This half of a toy robot's right shoulder faces the torso, and the arm turns on it. Measured inward from the shoulder's seam, the torso's wall lies from 17.5 to 19.1 mm with a 12.2 mm hole on the axis; behind it a rubber ring, 12 mm inside and 2 mm thick, must be squeezed to 1.7 mm by a flange with a 7.95 mm square pocket 3 mm deep, turned 31° below the arm's line and fixed by a 2.3 mm screw. Toward the arm lie a plate, whose face is 4 mm from the seam and which leaves from 28° above to 40° below that line, a pad's foot 7 × 2.4 mm across the seam at 113°, and a 34 mm outer shell with two 4.8 mm pins, 11.3 mm off the axis at 45° and 225°, ending at 5 mm and bored for 2.3 mm screws. It swings 120° and takes 1.6 N m at its stops, where the flange meets a rib in the torso; 100,000 a year.

The shell and the pivot can be one ABS moulding, which saves a joint where the load is highest. The barrel is 34 mm across with 1.5 mm walls and ends at 17.2 mm. Only a raised ring 16 mm across bears on the torso's face, at 17.5, so the barrel's rim does not scrape.

A 12 mm pivot passes the wall and ends at 20.8 mm. The flange seats on that end, which fixes the ring's gap at 20.8 - 19.1 = 1.7 mm however hard the screw is driven.

A 7.8 mm square, 2.8 mm long, turns the flange. It is the weakest section: 1,600 / (0.208 × 7.8³) = 16 MPa in torsion, which ABS bears. A square also fits in three wrong positions, so assembly needs a fixture. The square ends 0.2 mm short of its pocket's floor: at the full 3 mm, and moulded 0.1 mm too long, it would seat the flange before the pivot's end does, and leave the ring 1.8 mm.

Two wells take the shell screws from the torso side. They bear on the arm's plate at 4 mm and centre the outer shell's pins in 1 mm deep sockets.

CAD program (build123d, mm):

```python
"""Right inner shoulder.

X runs along the arm from the shoulder's axis, Y up. Z = 0 is the seam and Z points away from the torso,
so depths inward from the seam are negative here.
"""

import math
from functools import cache
from build123d import *

WALL, THIN, RIB, DRAFT, PIN_DRAFT = 1.6, 1.5, 1.2, 1.0, 0.6
LEAD = 0.3
PILOT_D = 1.8
CLEAR_D = 2.6
BOSS_D = 4.8
WELL_D = 5.0
SMALL_PILOT_D = 1.6
PC_PILOT_D = 2  # polycarbonate takes a wider pilot than ABS
SEAT, SPIGOT = 1.6, 1.0  # the floor under a screw's head; how far a boss stands in its well
CUT = Mode.SUBTRACT
COLLAR_X = 38
ARM_X = 55.5
SHOULDER_LOW = 29
SHOULDER_SWING = 120
BARREL_R, BARREL_IN, DOME_R, DOME_TO = 17, 17.2, 11, 20.5
PAD_ANGLE = 113
PAD_PEG = (7, 2.4)
BARREL_SCREW_R, BARREL_SCREW_ANGLES = 11.3, (45, 225)
PIVOT_D, PIVOT_X, THRUST_D, SQUARE_W, SQUARE_L = 12, COLLAR_X - WALL - 1.7, 16, 7.8, 2.8  # the flange's pocket is 3 deep, so the flange seats on the pivot's end
YOKE_TOP = 10
YOKE_LOW = -4
WEB_T = 8
ELBOW = (28.3, -11.5)
ELBOW_EYE_R = 5.8
FOREARM_FROM = 22.5


def polar(r, angle, about=(0, 0)):
    return (about[0] + r * math.cos(math.radians(angle)), about[1] + r * math.sin(math.radians(angle)))


def tan(angle):
    return math.tan(math.radians(angle))


def rect(w, h, r=0.0, at=(0, 0), angle=0):
    with BuildSketch() as sketch, Locations(at):
        RectangleRounded(w, h, r, rotation=angle) if r > 0 else Rectangle(w, h, rotation=angle)
    return sketch.face()


def poly(points):
    turning = sum(a[0] * b[1] - a[1] * b[0] for a, b in zip(points, [*points[1:], points[0]]))
    return Face(Wire.make_polygon(points if turning > 0 else points[::-1]))


def grown(face, by):
    """The outline moved outward (inward if negative)."""
    return Face(face.outer_wire().offset_2d(by, kind=Kind.INTERSECTION)) if by else face


def prism(face, z0, z1):
    return Solid.extrude(face.moved(Pos(0, 0, z0)), (0, 0, z1 - z0))


def drafted(face, z0, z1, angle=DRAFT, edge=0.0, cut=0.0):
    """The outline lies at z0 and narrows toward z1, where its edge is rounded (edge) or chamfered (cut)."""
    body = prism(face, 0, abs(z1 - z0))
    body = body.draft([f for f in body.faces() if abs(f.normal_at().Z) < 0.5], Plane.XY, angle)
    rim = body.faces().sort_by(Axis.Z)[-1].edges()
    body = body.fillet(edge, rim) if edge > 0 else body.chamfer(cut, None, rim) if cut > 0 else body
    return (body if z1 > z0 else body.mirror(Plane.XY)).moved(Pos(0, 0, z0))


def flared(face, tip, root, angle=PIN_DRAFT):
    """The outline lies at the tip, and widens by its draft toward the root."""
    return drafted(face, tip, root, -angle)


def cone(at, z0, z1, d0, d1):
    base = Plane(origin=(*at, z0), x_dir=(1, 0, 0), z_dir=(0, 0, 1 if z1 > z0 else -1))
    return Solid.make_cylinder(d0 / 2, abs(z1 - z0), base) if d0 == d1 else Solid.make_cone(d0 / 2, d1 / 2, abs(z1 - z0), base)


def rod(at, z0, z1, d):
    return cone(at, z0, z1, d, d)


def post(at, tip, root, d, draft=PIN_DRAFT):
    """d across at its tip, and wider by its draft toward its root."""
    return cone(at, tip, root, d, d + 2 * abs(root - tip) * tan(draft))


def turned(profile, at=(0, 0)):
    """A profile of (radius, z) turned about Z; a third number rounds that corner."""
    section = poly([p[:2] for p in profile])
    for r, z, radius in [p for p in profile if len(p) == 3]:
        section = section.fillet_2d(radius, [section.vertices().sort_by_distance((r, z, 0))[0]])
    return Solid.revolve(section.moved(Plane.XZ.location), 360, Axis.Z).moved(Pos(*at))


def bore(at, mouth, floor, d=PILOT_D):
    """A hole with a lead-in: a straight seat, or the drafted pilot of a screw."""
    way, taper = math.copysign(1, floor - mouth), abs(floor - mouth) * tan(PIN_DRAFT) * (d in (SMALL_PILOT_D, PILOT_D, PC_PILOT_D))
    return turned([(0, mouth), (d / 2 + LEAD, mouth), (d / 2, mouth + way * LEAD), (d / 2 - taper, floor), (0, floor)], at)


def well(at, joint, mouth, spigot=SPIGOT, d=WELL_D):
    """The tube in which a screw's head lies; the other piece's boss ends at joint."""
    return post(at, joint + math.copysign(spigot, joint - mouth), mouth, d + 2 * RIB)


def well_holes(at, joint, mouth, d=WELL_D, clear=CLEAR_D, spigot=SPIGOT):
    way = math.copysign(1, joint - mouth)
    holes = [post(at, joint - way * SEAT, mouth - way, d), rod(at, joint - way * SEAT, joint, clear)]
    return holes + ([cone(at, joint, joint + way * spigot, BOSS_D + 0.1, BOSS_D + 0.4)] if spigot else [])


def web(at, angle, w, tip, root):
    """Joins a boss fully to the wall that lies at that angle."""
    return flared(rect(9, w, at=polar(4.5, angle, at), angle=angle), tip, root)


def inside(body, features):
    """Bosses and ribs, ended in the wall of that body."""
    return [s for feature in features for s in Compound([feature]).intersect(body).solids()]


BARREL_SCREWS = [polar(BARREL_SCREW_R, angle) for angle in BARREL_SCREW_ANGLES]
BARREL_JOINT = -WEB_T / 2 - SPIGOT
PIVOT_END = PIVOT_X - ARM_X
GAP_ANGLE = SHOULDER_LOW - SHOULDER_SWING / 2  # where the chest's stop rib lies at half the swing


@cache
def barrel_body(side, inset=0.0):
    r = BARREL_R - inset
    if side > 0:
        return turned([(0, 0), (r, 0), (r - 0.5, DOME_TO - inset, DOME_R - inset), (0, DOME_TO - inset)])
    pivot, thrust = PIVOT_D / 2 - inset, COLLAR_X - ARM_X + inset
    face = [(r - 0.3, inset - BARREL_IN), (pivot, inset - BARREL_IN)] if inset else [
        (r - 0.3, -BARREL_IN, 1), (THRUST_D / 2, -BARREL_IN), (THRUST_D / 2 - 0.3, thrust), (pivot, thrust)]
    return turned([(0, 0), (r, 0), *face, (pivot - 0.05, PIVOT_END + inset), (0, PIVOT_END + inset)])


def web_plate():
    """The upper arm, from the shoulder's axis to the eye of the elbow."""
    front, low = FOREARM_FROM - 0.1, ELBOW[1] - ELBOW_EYE_R
    return poly([(0, 0), (6, YOKE_TOP - 2), (front - 1.5, YOKE_TOP - 2), (front - 1.5, YOKE_LOW - 1), (ELBOW[0], ELBOW[1] + ELBOW_EYE_R - 0.1), (ELBOW[0], low + 0.1), (FOREARM_FROM - 3, low), (8, -6)])


def barrel_notches(side):
    pad = rect(6, PAD_PEG[0] + 0.1, at=polar(BARREL_R - 1, PAD_ANGLE), angle=PAD_ANGLE)
    return [drafted(grown(web_plate(), 0.1), 0, side * (WEB_T / 2 + 0.05), PIN_DRAFT), prism(pad, 0, side * (PAD_PEG[1] + 0.1) / 2)]


@cache
def make_right_inner_shoulder():
    with BuildPart() as shell:
        add(barrel_body(-1))
        add([barrel_body(-1, THIN), *barrel_notches(-1)], mode=CUT)
        add([well(at, BARREL_JOINT, 0.5 - BARREL_IN) for at in BARREL_SCREWS] + [post((0, 0), PIVOT_END + 5, PIVOT_END + 0.5, BOSS_D)])
        add(inside(barrel_body(-1, THIN / 2), [web(at, angle, WELL_D + 2, -WEB_T / 2 - 0.1, -BARREL_IN) for at, angle in zip(BARREL_SCREWS, BARREL_SCREW_ANGLES)]))
        add(drafted(rect(SQUARE_W, SQUARE_W, 0.8, angle=GAP_ANGLE), PIVOT_END, PIVOT_END - SQUARE_L, PIN_DRAFT, cut=LEAD))  # it drives the flange
        add([*[h for at in BARREL_SCREWS for h in well_holes(at, BARREL_JOINT, -BARREL_IN)], bore((0, 0), PIVOT_END - SQUARE_L, PIVOT_END + 5)], mode=CUT)
    return shell.part


result = make_right_inner_shoulder()
```
